An argon laser head has to be carried high inside an instrument's case, between the front frame and the rear panel.

- Those two walls stand 687 mm apart. Each has two 4.5 mm holes, 60 mm either side of the case's centre line and 35 mm below the laser's seat.
- The laser weighs 6.5 kg, with a 0.1 kg beam shutter on its front. Its base is 140 x 320 mm, with M4 threads 50 mm either side of the centre line, 370 and 630 mm from the front wall.
- Cables run along the left side on adhesive mounts 19 mm square.
- An optics housing begins 87 mm right of the centre line and rises to 4 mm below the laser's seat. Stay clear of it.
- Dry indoor air; 500 a year.

The load is 6.6 kg, or 65 N, about 500 mm along a 687 mm span. A flat strip of 1.5 mm sheet, 150 mm wide, would sag by some 30 mm. Folding both long edges down by 22 mm raises the second moment of area from 42 to about 8,000 mm⁴, and the sag falls to about 0.2 mm. The bending stress is 8,850 x 18.9 / 8,000 = 21 MPa.

The 150 mm width supports the 140 mm laser and keeps 12 mm from the optics housing. The 22 mm sides also give the 19 mm cable mounts a flat place.

The ends fold down 43 mm to meet the walls. Their 5.4 mm holes take M4 clinch nuts, so the screws go in from outside the walls. Four 4.5 mm holes pass the laser's screws from below. Laser cutting and folding suit the simple channel, and galvanised sheet needs no paint inside the case.

The model, in FreeCAD:

```python
"""Shelf."""

import FreeCAD as App
import Part
from FreeCAD import Vector

DEPTH = 690
SHEET = 1.5
BACK = DEPTH - 2 * SHEET
SHELF_W = 150
BEAM_DROP = 35
LASER_Y = 500
LASER_HOLES = [(x, y) for x in (-50, 50) for y in (-130, 130)]
CLEAR = {3: 3.4, 4: 4.5, 5: 5.5, 6: 6.6}
CLINCH = {3: (4.2, 6.3, 1.5), 4: (5.4, 7.9, 2), 6: (8.7, 11, 4)}  # shank, body, height


def rounded(width, length, drop, r, top=0):
    """A block along y, centred on x, with its two long top edges rounded."""
    box = Part.makeBox(width, length, drop, Vector(-width / 2, 0, top - drop))
    edges = [e for e in box.Edges
             if abs(e.CenterOfMass.z - top) < 0.01 and abs(abs(e.CenterOfMass.x) - width / 2) < 0.01]
    return box.makeFillet(r, edges)


def bent(width, length, drop, t=SHEET):
    """A sheet along y with both sides bent down, with inside radius t, its top on z = 0."""
    outside = rounded(width, length, drop, 2 * t)
    inside = rounded(width - 2 * t, length, drop - t, t, -t)
    return outside.cut(inside)


def pins(points, d, depth, direction):
    """Cutters for holes that go from points along direction."""
    return [Part.makeCylinder(d / 2, depth, p, direction) for p in points]


def beam(width):
    """A channel from the front frame to the rear panel, its top on z = 0"""
    half = width / 2
    sides = bent(width, BACK - 8, 22).translated(Vector(0, 4, 0))
    ends = bent(BACK, width - 8, BEAM_DROP + 8)
    ends = ends.rotated(Vector(0, 0, 0), Vector(0, 0, 1), 90).translated(Vector(half - 4, BACK / 2, 0))
    channel = sides.fuse(ends).removeSplitter()
    holes = [Vector(x, 0, -BEAM_DROP) for x in (15 - half, half - 15)]
    return channel.cut(pins(holes, CLINCH[4][0], BACK, Vector(0, 1, 0)))


shelf = beam(SHELF_W)
laser_holes = [Vector(x, LASER_Y + y, 0) for x, y in LASER_HOLES]
shelf = shelf.cut(pins(laser_holes, CLEAR[4], SHEET, Vector(0, 0, -1)))

result = shelf.removeSplitter()
Part.show(result)
```
